- Lower front rail of a 19-inch control rack: it carries front panels and two card guides, and gives a door's foam seal a surface.
- It fits between two side plates 427.6 apart. Each is 2 mm thick and can be screwed through from outside.
- Datum: the panels' screw row, and a line 0.44 mm in from the left side plate. One unit is 5.08 mm.
- M2.5 panel screws at 1, 41, 43.5, 51.5, 55.5, 59, 61.5 and 82.5 units. They reach 5.5 mm behind the panels.
- The guides stand on a surface 5 mm above the row. Each has a 3 mm press-in peg, 17.5 mm behind the panels, at x 217.4 and 258.1.
- The seal presses from 6 to 20 mm below the row, with about 50 N in all.
- 30 a year.

Three jobs meet in one section: a screw row, a guide seat 5 mm above it and a seal land down to 20 mm below it. Together they need 25 mm of height. I make the rail 25 mm deep as well, so plain square bar serves and nothing is milled. A special extrusion would suit the shape, but not 30 pieces.

The bar is 6063-T6, sawn to 427.6 mm. The seal's 50 N gives 50 x 427.6 / 8 = 2,700 N·mm on a 2,600 mm³ section, about 1 MPa, so the seal sees a straight land.

Eight M2.5 threads go 8 mm deep, past the screws' ends. Two 3 mm holes from above, 10 mm deep, take the guides' pegs.

Each end has two M4 threads, 12.5 and 21 mm behind the front face. Two screws stop the rail from turning when the seal pushes below its screw row.

CAD program (build123d, mm):

```python
"""Lower front rack rail. The land for the door's seal reaches down below the screw row, so it is entered as negative.

x = 0 is the middle of the rail, 213.36 mm to the right of the brief's datum line; y = 0 is the screw row, with y up; z = 0 is the front face, and the rail lies behind it.
"""

from build123d import *

RIGHT, LEFT, BACK, FRONT, UP, DOWN = (1, 0, 0), (-1, 0, 0), (0, 1, 0), (0, -1, 0), (0, 0, 1), (0, 0, -1)
BOTH = (-1, 1)


def at(x, y, z, out=UP, along=None):
    """A place whose own z points out; on a wall its own y points up."""
    return Location(Plane((x, y, z), along or (RIGHT if out in (UP, DOWN) else Vector(UP).cross(Vector(out))), out))


def on(places, *offsets):
    """Each offset (a point or a place), taken from each of the places."""
    return [p * (o if isinstance(o, Location) else Pos(*o)) for p in places for o in offsets]


def own(places, spots):
    """The spots in the coordinates of a piece that stands at the first of the places."""
    return [places[0].inverse() * spot for spot in spots]


SUPPLY_L = 1770
LEFT_X = -SUPPLY_L
SUPPLY_X = LEFT_X / 2
PANEL_W = 840
PANEL_SEAM = 10
PANEL_XS = [SUPPLY_X + s * (PANEL_W + PANEL_SEAM) / 2 for s in BOTH]
DOOR_X = PANEL_XS[0]
WINDOW_Z = 1518
HP = 5.08
RACK_HP = 84
FRONT_6U = 261.8
FRONT_3U = 128.4
FRONT_T = 2.5
FRONT_SCREW_IN = 3
RACK_Y = 5
RACK_INSIDE = 427.6
RACK_SIDE_T = 2
RACK_RAIL_H = 10
RACK_RAIL_D = 25
RACK_RAIL_SCREWS = (12.5, 21)
RACK_DEPTH = 178
RACK_LAND = 15
RACK_W = RACK_HP * HP
RACK = [at(DOOR_X - RACK_W / 2, RACK_Y, WINDOW_Z - FRONT_6U / 2, FRONT)]
RACK_MIDDLE = on(RACK, (RACK_W / 2, FRONT_6U / 2, 0))
RACK_RAILS = on(RACK, *[(RACK_W / 2, v, -FRONT_T) for v in (FRONT_SCREW_IN, FRONT_6U - FRONT_SCREW_IN)])
RACK_MID_RAIL = on(RACK_MIDDLE, (RACK_INSIDE / 4, 0, -FRONT_T))
REAR_RAILS, REAR_MID_RAIL = on(RACK_RAILS, (0, 0, FRONT_T + RACK_RAIL_D - RACK_DEPTH)), on(RACK_MIDDLE, (0, 0, RACK_RAIL_D - RACK_DEPTH))
RAIL_END_SCREWS = [p for rails, depths in ((RACK_RAILS, RACK_RAIL_SCREWS), (REAR_RAILS + REAR_MID_RAIL, RACK_RAIL_SCREWS[1:]))
                   for p in on(rails, *[at(s * (RACK_INSIDE / 2 + RACK_SIDE_T), 0, -d, (s, 0, 0)) for s in BOTH for d in depths])]
RAIL_END_SCREWS += on(RACK_MID_RAIL, *[at(RACK_INSIDE / 4 + RACK_SIDE_T, 0, -d, RIGHT) for d in RACK_RAIL_SCREWS])


def slot(hp, upper=False):
    """The lower left corner of a front that begins so many HP from the left."""
    return on(RACK, (hp * HP, FRONT_6U - FRONT_3U if upper else 0, 0))


OPERATOR_FRONT, DIVIDER_FRONT, LEGEND_FRONT = slot(0), slot(58), slot(60)
REGULATOR_FRONT, TRIM_FRONT, NARROW_FRONT = slot(42), slot(50), slot(54)
REGULATOR_HALF, TRIM_HALF, NARROW_HALF = (on(front, (0, FRONT_6U - FRONT_3U, 0)) for front in (REGULATOR_FRONT, TRIM_FRONT, NARROW_FRONT))
WIDE_FRONTS = [p for hp in (60, 66, 72, 78) for p in slot(hp, True)]
FRONTS = {"Operator front": (OPERATOR_FRONT, 42, FRONT_6U, (1, 41)), "Divider front": (DIVIDER_FRONT, 2, FRONT_6U, (1,)),
          "Legend front": (LEGEND_FRONT, 24, FRONT_3U, (1.5, 22.5)), "Regulator front": (REGULATOR_FRONT, 8, FRONT_6U, (1.5,)),
          "Trim front": (TRIM_FRONT, 4, FRONT_6U, (1.5,)), "Narrow front": (NARROW_FRONT, 4, FRONT_6U, (1.5,)), "Wide front": (WIDE_FRONTS, 6, FRONT_3U, (1.5,))}


def front_holes(name):
    _, _, high, screws = FRONTS[name]
    return [(u * HP, v, 0) for u in screws for v in (FRONT_SCREW_IN, high - FRONT_SCREW_IN)]


FRONT_SCREWS = [p for name in FRONTS for p in on(FRONTS[name][0], *front_holes(name))]
BOARD_T = 1.6
CARD_OFF = 3.27
CARD_FRONTS = REGULATOR_HALF + REGULATOR_FRONT + TRIM_HALF + TRIM_FRONT
GUIDE_PEG_D = 3
GUIDE_PEGS = 148
GUIDE_IN = 20
GUIDE_V = FRONT_SCREW_IN + RACK_RAIL_H / 2
CARD_GUIDES = on(CARD_FRONTS, *[at(CARD_OFF + BOARD_T / 2, v, -GUIDE_IN - GUIDE_PEGS / 2, out, UP) for v, out in ((GUIDE_V, BACK), (FRONT_3U - GUIDE_V, FRONT))])
GUIDE_HOLES = on(CARD_GUIDES, *[(s * GUIDE_PEGS / 2, 0, 0) for s in BOTH])
BACKPLANE = on(RACK, at(53 * HP, FRONT_6U / 2, -RACK_DEPTH, DOWN, LEFT))  # its own z points to the rear
BACKPLANE_SCREWS = on(BACKPLANE, *[(x, y * (FRONT_6U / 2 - FRONT_SCREW_IN), BOARD_T) for x in (-66, 28, 92) for y in (-1, 0, 1)])
STANDING, CUT = (Align.CENTER, Align.CENTER, Align.MIN), Mode.SUBTRACT


def rod(d, z0, z1, mode=Mode.ADD):
    with Locations((0, 0, z0)):
        Cylinder(d / 2, z1 - z0, align=STANDING, mode=mode)


def block(wide, deep, z0, z1, mode=Mode.ADD):
    with Locations((0, 0, z0)):
        Box(wide, deep, z1 - z0, align=STANDING, mode=mode)


def drill(spots, d, depth):
    """Holes that start at the spots and run along their -z."""
    if spots:
        with Locations(*spots):
            rod(d, -depth, 0, CUT)


places = RACK_RAILS[:1]
length = RACK_INSIDE
high = RACK_RAIL_H
land = -RACK_LAND

with BuildPart() as rail:
    with Locations((0, land / 2)):
        block(length, high + abs(land), -RACK_RAIL_D, 0)
    for place in places:
        for spots, d, depth in ((FRONT_SCREWS, 2.5, FRONT_T + 8), (BACKPLANE_SCREWS, 2.5, BOARD_T + 8), (RAIL_END_SCREWS, 4, RACK_SIDE_T + 10), (GUIDE_HOLES, GUIDE_PEG_D, high)):
            drill([s for s in own([place], spots) if abs(s.position.Y) < high and abs(s.position.Z) < 2 * RACK_RAIL_D], d, depth)

result = rail.part
```
